An electrical cabinet on the back of a machine needs its door. The cabinet is 1,300 mm wide, 645 mm high and open at the front. Datum: the centre of that opening, x toward the hinges, z up.

Two hinges have their pins at x = 659, centred at z = ±230. Each takes two M6 screws at x = 629, 18 mm above and below its centre. Two quarter-turn latches with 22 mm barrels sit at x = −604, z = ±230. An M4 earth point is needed inside at x = 590, z = −130.

The door swings 110° by hand. It should keep dust and falling swarf out of the top joint, and not flap or rattle beside vibrating equipment. Hinge and earth screws must hold through years of use. One per year.

A flat sheet 1.3 m long would flap, so I fold both long edges back over the cabinet. The 20 mm flanges stiffen the door lengthwise, and the upper one roofs the joint against dust and swarf. They clear the cabinet by 2 mm at top and bottom, so the door still closes if it sags a little. The short ends stay flat, which leaves the hinge side free to swing.

The material is 2 mm DC01, which folds well at a 2 mm inside radius and takes paint. The door weighs about 14 kg. Hung 659 mm from the pins, that pulls each hinge sideways with 138 × 659 / 460 = 198 N, which two M6 screws carry easily.

Holes of 9.1 mm for the hinges and 6.1 mm for the earth point take rivet nuts, as 2 mm holds too little thread. The latches get 22.5 mm holes. Cut edges are broken by 0.3 mm.

The part in CadQuery (millimetres):

```python
"""Cabinet door. Its long edges are folded over the cabinet.
The origin lies at the cabinet's back, 200 behind the centre of the opening; y runs out through the opening."""

import cadquery as cq

RIVET_NUT = {4: (6, 8), 6: (9, 12), 8: (11, 15)}  # hole, and length when set
EDGE_BREAK = 0.3  # on the long cut edges that a hand meets; other cut and sawn edges are dressed by hand and drawn sharp
BOX_T = 2
BUTTON_HOLE = 22.5
CABINET_W = 1300
CABINET_H = 645
CABINET_D = 200


def both(value, about=0):
    return (about - value, about + value)


DOOR_FLANGE = 18
DOOR_PLAY = 2
DOOR_EARTH = (590, -130)
HINGE_R = 7
HINGE_H = 60
HINGE_HOLE_X = 30
HINGE_Z = 230
HINGE_X = CABINET_W / 2 + BOX_T + HINGE_R
HINGE_HOLE_Z = both(HINGE_H / 2 - 12)
DOOR_SCREWS = [(HINGE_X - HINGE_HOLE_X, z + dz) for z in both(HINGE_Z) for dz in HINGE_HOLE_Z]
LATCH_IN = 46
LATCHES = [(LATCH_IN - CABINET_W / 2, z) for z in both(HINGE_Z)]

top, lip = CABINET_H / 2 + DOOR_PLAY, CABINET_D - DOOR_FLANGE

inside = (
    cq.Workplane("XY", origin=(0, lip, 0))
    .box(CABINET_W, DOOR_FLANGE, 2 * top, centered=(True, False, True))
    .edges("|X and >Y")
    .fillet(BOX_T)
)
door = (
    cq.Workplane("XY", origin=(0, lip, 0))
    .box(CABINET_W, DOOR_FLANGE + BOX_T, 2 * (top + BOX_T), centered=(True, False, True))
    .edges("|X and >Y")
    .fillet(2 * BOX_T)
    .cut(inside)
)

# the cut outline on both sides of the sheet, without the short corners across its thickness
door = door.faces("|X or <Y").edges("not (|Z and <Y)").chamfer(EDGE_BREAK)

door = (
    door.copyWorkplane(cq.Workplane("XZ", origin=(0, CABINET_D, 0)))
    .pushPoints(LATCHES)
    .hole(BUTTON_HOLE, BOX_T)
    .pushPoints(DOOR_SCREWS)
    .hole(RIVET_NUT[6][0] + 0.1, BOX_T)
    .pushPoints([DOOR_EARTH])
    .hole(RIVET_NUT[4][0] + 0.1, BOX_T)
)

result = door
```
